Two of the four rotors on a toy quadcopter turn clockwise, seen from above. This is their propeller. Datum: the upper end of its vertical shaft, heights positive upward.
- Lift 0.26 N at 4,200 rpm in hover and 0.45 N at 5,500 rpm, on at most 5.7 mN m.
- Shaft 2.46 mm across, with a flat 0.93 mm from its axis over the last 5 mm. A tapped M1.4 hole crosses it square to the flat, at -2.3 mm. The screw is 3 mm long, with a 2.7 mm head.
- A fixed collar with a 5.5 mm bore surrounds the shaft up to -4.6 mm; a clip on the shaft ends at -7.9 mm.
- A motor housing stands 7 to 19 mm from the axis on one side, up to +2.7 mm.
- A guard rim lies at a radius of 75 mm, its hooked ends at 72 mm.
- Hits walls and furniture; owners replace it.
- 100,000 a year.

A large, slow propeller needs the least power, so I use the room inside the guard: 137 mm across, which leaves 3.5 mm between the tips and the guard's hooked ends. PP is light and bends on a hit where a stiffer plastic would chip.

The blades twist from about 24° near the hub to 12° at the tip, because the tip moves faster, and thin from about 1.15 to 0.8 mm. A gusset under each root carries the bending into the hub.

With its full chord at the root, the low trailing edge would strike the motor housing. I cut it off on a slant, so that the trailing corner starts 20 mm from the axis, beyond the housing.

The 5 mm stem passes through the collar. Its 2.55 mm bore has a matching flat, which drives it and lines up the cross hole. The screw's head sits on a flat sunk about 0.4 mm into the stem, and clamps about 1.1 mm of wall against the shaft.

The model, in CadQuery:

```python
"""Clockwise propeller.

Heights are above the floor on which the toy stands; the brief's datum, the shaft's upper end, is at SHAFT_TOP.
"""

import math
import cadquery as cq

DRAFT = 1
RIB_DRAFT = 0.5
SMALL, METRIC = 1.4, 1.6
CLEAR = 1.6
WELL = {SMALL: 3, METRIC: 3.5}
LEAD_IN = 0.3  # at the mouths of bores and the ends of pegs
SHAFT_TOP = 62.6
END_FLOAT = 0.3
CLIP_T = 0.5
FLAT_L, FLAT_DEPTH = 5, 0.3  # it drives the propeller, and lines up the cross holes
TUBE_TOP = 54.2
STEM_Z = TUBE_TOP + CLIP_T + END_FLOAT
PROP_R, PROP_TOP, PROP_HEAD_D, PROP_HEAD_H, STEM_D = 68.5, 74, 6.5, 3, 5
RECESS_D, CROSS_Z = 3.3, 60.3
RECESS_DEPTH, STEM_BORE, CROSS_SEAT = 10, 2.55, 2.1
GUSSET_L, GUSSET_T, GUSSET_Z = 12, 0.9, (67.5, 72.2)
BLADE = [(0.5, -2.9, 13.6, 73.2, 65.2, 1.7), (15, -4.2, 13, 73.2, 65.5, 1.15), (35, -4.9, 9.9, 73.2, 68.2, 0.95),
         (55, -5.4, 6.9, 73.1, 70, 0.85), (70, -5.6, 4.9, 73, 70.8, 0.8)]  # radius; leading and trailing edge across, then high; thickness
CAMBER, BLADE_LAND, BLADE_ROOT, TIP_R = 0.05, 0.7, (2, 2), 4


def tan(degrees):
    return math.tan(math.radians(degrees))


def turned(points):
    """A round solid about the Z axis, from its half profile of (radius, height)."""
    profile = cq.Workplane("XZ").polyline(points).close()
    return profile.revolve(360, (0, 0, 0), (0, 1, 0)).rotate((0, 0, 0), (0, 0, 1), 70)


def camber_line(row, share):
    x, lead, trail, lead_z, trail_z, _ = row
    return cq.Vector(x, lead + (trail - lead) * share, lead_z + (trail_z - lead_z) * share + 4 * CAMBER * (trail - lead) * share * (1 - share))


def aerofoil(row):
    shares = [k / 8 for k in range(9)]
    swell = [(BLADE_LAND + (row[5] - BLADE_LAND) * math.sin(math.pi * s ** 0.75)) / 2 for s in shares]
    back, face = ([camber_line(row, s) + cq.Vector(0, 0, t * side) for s, t in zip(shares, swell)] for side in (1, -1))
    return cq.Wire.assembleEdges([
        cq.Edge.makeSpline(back, parameters=shares),
        cq.Edge.makeLine(back[-1], face[-1]),
        cq.Edge.makeSpline(face[::-1], parameters=shares),
        cq.Edge.makeLine(face[0], back[0]),
    ])


def cross_hole(reach=STEM_D):
    """For the screw that clamps the stem's wall to the tapped shaft, from -Y."""
    plane = cq.Workplane("XZ", origin=(0, 0, CROSS_Z))
    well = plane.workplane(offset=CROSS_SEAT).circle(WELL[SMALL] / 2).extrude(reach - CROSS_SEAT)
    return plane.circle(CLEAR / 2).extrude(CROSS_SEAT).union(well)


def stem_bore():
    """It takes the shaft up to its end, and is flat over the shaft's flat"""
    r = STEM_BORE / 2
    bore = turned([(0, STEM_Z), (r + LEAD_IN * tan(35), STEM_Z), (r, STEM_Z + LEAD_IN), (r, SHAFT_TOP), (0, SHAFT_TOP)])
    flat_y, flat_z, slope = FLAT_DEPTH - r, SHAFT_TOP - FLAT_L + 1, 0.7
    flat = (
        cq.Workplane("YZ")
        .polyline([(flat_y - 2, SHAFT_TOP), (flat_y, SHAFT_TOP), (flat_y, flat_z),
                   (flat_y - slope * tan(30), flat_z - slope), (flat_y - 2, flat_z - slope)])
        .close()
        .extrude(STEM_D / 2, both=True)
    )
    return bore.cut(flat)


corner, tip = cq.Vector(BLADE[1][0], BLADE[1][2]), BLADE[-1]
beyond = corner + (corner - cq.Vector(*BLADE_ROOT)) * 0.2
trim = cq.Workplane("XY", origin=(0, 0, CROSS_Z))
tip_outline = (
    trim.center(PROP_R - 10, (tip[1] + tip[2]) / 2 + 0.2)
    .rect(20, tip[2] - tip[1] + 1.2)
    .extrude(PROP_TOP)
    .edges("|Z")
    .fillet(TIP_R)
)
tip_trim = (
    cq.Workplane("XY", origin=(PROP_R, 0, CROSS_Z))
    .rect(2 * TIP_R - 1, 30)
    .extrude(PROP_TOP)
    .cut(tip_outline)
)
root_trim = (
    cq.Workplane("XY", origin=(0, 0, CROSS_Z))
    .polyline([(0, BLADE_ROOT[1]), BLADE_ROOT, (beyond.x, beyond.y), (0, beyond.y)])
    .close()
    .extrude(PROP_TOP)
)
blade = (
    cq.Workplane(obj=cq.Solid.makeLoft([aerofoil(row) for row in BLADE]))
    .cut(tip_trim)
    .cut(root_trim)
)

head_z = PROP_TOP - PROP_HEAD_H
stem_top_r = STEM_D / 2 + (head_z - STEM_Z) * tan(RIB_DRAFT)
propeller = (
    turned([(0, STEM_Z), (STEM_D / 2, STEM_Z), (stem_top_r, head_z),
            (PROP_HEAD_D / 2, head_z), (PROP_HEAD_D / 2, PROP_TOP), (0, PROP_TOP)])
    .edges(">Z")
    .fillet(0.3)
)
propeller = propeller.union(blade).union(blade.rotate((0, 0, 0), (0, 0, 1), 180))

# a gusset under each blade
gusset = (
    cq.Workplane("XZ")
    .polyline([(0, GUSSET_Z[0]), (GUSSET_L, GUSSET_Z[1]), (-GUSSET_L, GUSSET_Z[1])])
    .close()
    .extrude(GUSSET_T / 2, both=True)
)
recess_z = PROP_TOP - RECESS_DEPTH
recess = turned([(0, recess_z), (RECESS_D / 2 - RECESS_DEPTH * tan(DRAFT), recess_z), (RECESS_D / 2, PROP_TOP), (0, PROP_TOP)])

result = propeller.union(gusset).cut(recess).cut(stem_bore()).cut(cross_hole())
```
